This arm joins an autosampler's lift to its spring-loaded needle holder and takes 34 N upwards when the needle is pressed into its seat. Take the needle's axis as y 0 and the lower of two rows of M4 threads in the lift's carriage as z 0: the carriage's face is at y 74, with threads at x ±11, z 0 and 16; the spring, 10.6 mm across, fills z -3 to 17 above the holder's 10.94 mm collar; the holder's 7.99 mm shank goes on up to a nut that rests at z 21, where a Hall board also lies on M3 screws at y 20.5 and 31.5. The arm passes an opening 38 mm wide, and at its lowest it meets a bar whose top is at z -7, with a light sensor and lead up to z 2 between y 11 and 40; 800 are made a year.

Straight guidance of the needle shapes this arm more than strength does. The holder slides in two bores cut in one set-up: 11 mm for collar and spring, 22 mm deep, then 8.03 mm for the shank through the last 4 mm, whose shoulder takes the spring. That makes the arm 26 mm high. At 14 mm wide it keeps 1.5 mm of wall beside the spring.

The underside lies at z -5, 2 mm above the bar at its lowest. A notch 8 mm high, from y 10 to 42, clears the light sensor and its lead. The notched section is the bar's weakest, yet sees only 34 x 42 / (14 x 18² / 6) = 1.9 MPa.

A flange 32 mm wide and 6 mm thick spreads the four M4 screws beside the bar, which itself leaves 12 mm on each side in the opening. The arm is milled from aluminium 6061. The steel holder rubs in its bores, so their wear is to be tested.

CAD program (FreeCAD, mm):

```python
"""Needle arm. Here z 0 is its underside, 5 mm below the carriage's lower threads."""

import FreeCAD as App
import Part
from FreeCAD import Vector

FLOOR = 22
SHEET = 1.52
CARRIAGE_Y = (-90, -60)
CARRIAGE_HOLES = [(x, z) for x in (-11, 11) for z in (32, 48)]
LIFT_AT = 48
SENSOR_HOLES = [(8, 0), (-3, 0)]
SEAT_R = 160
LIFT_R = 324
SHOE_Z = FLOOR - CARRIAGE_Y[0]
LIFT_Z, ARM_R = SHOE_Z + SHEET, LIFT_R + CARRIAGE_Y[0]
ARM_Z, ARM_H, ARM_HALF, ARM_FLANGE, ARM_NOTCH = LIFT_Z + LIFT_AT + 27, 26, 7, (16, 6), ((10, 42), 8)
ARM_BORE = 8.03
SPRING_Z = 2
SPRING_L = 20
PITCH = {3: 0.5, 4: 0.7, 5: 0.8, 6.35: 0.907, 8: 1.25}


def block(xs, ys, zs):
    return Part.makeBox(xs[1] - xs[0], ys[1] - ys[0], zs[1] - zs[0], Vector(xs[0], ys[0], zs[0]))


def bore(d, mouth, end):
    axis = end - mouth
    return Part.makeCylinder(d / 2, axis.Length, mouth, axis)


def tapped(d, mouth, end):
    """A blind thread, drilled three pitches deeper."""
    axis = end - mouth
    drilled = end + axis * (3 * PITCH[d] / axis.Length)
    return [bore(d, mouth, end), bore(d - PITCH[d], mouth, drilled)]


def prism(points, z0, z1):
    corners = [Vector(u, v, z0) for u, v in points]
    face = Part.Face(Part.makePolygon(corners + corners[:1]))
    return face.extrude(Vector(0, 0, z1 - z0))


NEEDLE_SENSOR = Vector(0, 28.5, ARM_H)

y, (wide, thick) = ARM_R - SEAT_R, ARM_FLANGE
half = [(ARM_HALF, -ARM_HALF), (ARM_HALF, y - thick), (wide, y - thick), (wide, y)]
arm = prism(half + [(-u, v) for u, v in half[::-1]], 0, ARM_H)

cuts = [
    block((-ARM_HALF, ARM_HALF), ARM_NOTCH[0], (0, ARM_NOTCH[1])),
    bore(ARM_BORE, Vector(0, 0, 0), Vector(0, 0, ARM_H)),
    bore(11, Vector(0, 0, 0), Vector(0, 0, SPRING_Z + SPRING_L)),
]
for u, v in SENSOR_HOLES:  # u runs toward -y, v toward +x
    mouth = NEEDLE_SENSOR + Vector(v, -u, 0)
    cuts += tapped(3, mouth, mouth + Vector(0, 0, -5))
for x, z in CARRIAGE_HOLES:
    hole_z = LIFT_Z + LIFT_AT + z - ARM_Z
    cuts.append(bore(4.5, Vector(x, y, hole_z), Vector(x, y - thick, hole_z)))

for tool in cuts:
    arm = arm.cut(tool)

result = arm.removeSplitter()
Part.show(result)
```
